- Fixed near each end of a robot's lifting shaft, this part carries a soft buffer that limits the stroke.
- Shaft: 20 mm, hardened. The part must go on and come off over its end, without marking it.
- Buffer: a ring 38 mm across, bonded to the face toward the nut.
- On the other face a heavy retaining ring, 26.6 mm across, sits in a groove of the shaft. Its place can be chosen to suit.
- Load: about 18 kN along the shaft in a full-speed crash. In normal work, only its own inertia.
- The part, with everything on it, must pass through a 42 mm hole.
- Dry indoor air, in view and within reach of hands.
- Two per robot, 2,000 a year.

In normal work the collar only has to stay put. In a crash it passes 18 kN on to the retaining ring. Their contact runs from the 21 mm mouth of the bore to 26.6 mm, about 209 mm², so the pressure is 86 MPa. C45 takes that. It is turned, milled and nickel-plated against rust.

The collar is 38 mm across, to back the whole buffer, and 12 mm high, which leaves 2 mm of steel above and below the screw head's 8 mm pocket.

A 1.5 mm slit on one side and one M4 screw across it close the 20 mm bore evenly. A set screw would mark the shaft. The screw sits 13.5 mm from the axis, just outside the bore. Its pocket is open outward, and the head reaches about 19 mm from the axis, so it passes the 42 mm hole.

The model, in CadQuery:

```python
"""Stop collar."""

import cadquery as cq

LEAD_IN = 0.5
CLEARANCE = {2.5: 2.9, 3: 3.4, 4: 4.5, 5: 5.5, 10: 11}
COUNTERBORE = {3: 6.5, 4: 8, 5: 10, 10: 18}
QUILL_D = 20
COLLAR_OD = 38
COLLAR_H = 12
SLIT = 1.5
CLAMP_SEAT_Y, COLLAR_SCREW_X = 5, 13.5


def across(y):
    """Workplane on the clamp screw's axis at the given y, facing -y."""
    return cq.Workplane("XZ", origin=(COLLAR_SCREW_X, y, COLLAR_H / 2))


collar = (
    cq.Workplane("XY")
    .circle(COLLAR_OD / 2)
    .circle(QUILL_D / 2)
    .extrude(COLLAR_H)
    .edges("%CIRCLE")
    .chamfer(LEAD_IN)
)

slit = cq.Workplane("XY").box(COLLAR_OD, SLIT, COLLAR_H, centered=(False, True, False))
collar = collar.cut(slit)

# Holes for an M4 screw across the slit that lies in the plane y = 0
screw_head = across(CLAMP_SEAT_Y).circle(COUNTERBORE[4] / 2).extrude(CLAMP_SEAT_Y - COLLAR_OD / 2)
screw_way = across(CLAMP_SEAT_Y).circle(CLEARANCE[4] / 2).extrude(CLAMP_SEAT_Y)
screw_thread = across(0).circle(4 / 2).extrude(15)
collar = collar.cut(screw_head).cut(screw_way).cut(screw_thread)

head_room = (
    cq.Workplane("XY", origin=(COLLAR_SCREW_X, CLAMP_SEAT_Y, COLLAR_H / 2))
    .box(COLLAR_OD - COLLAR_SCREW_X, COLLAR_OD - CLAMP_SEAT_Y, COUNTERBORE[4], centered=(False, False, True))
)
collar = collar.cut(head_room)

result = collar
```
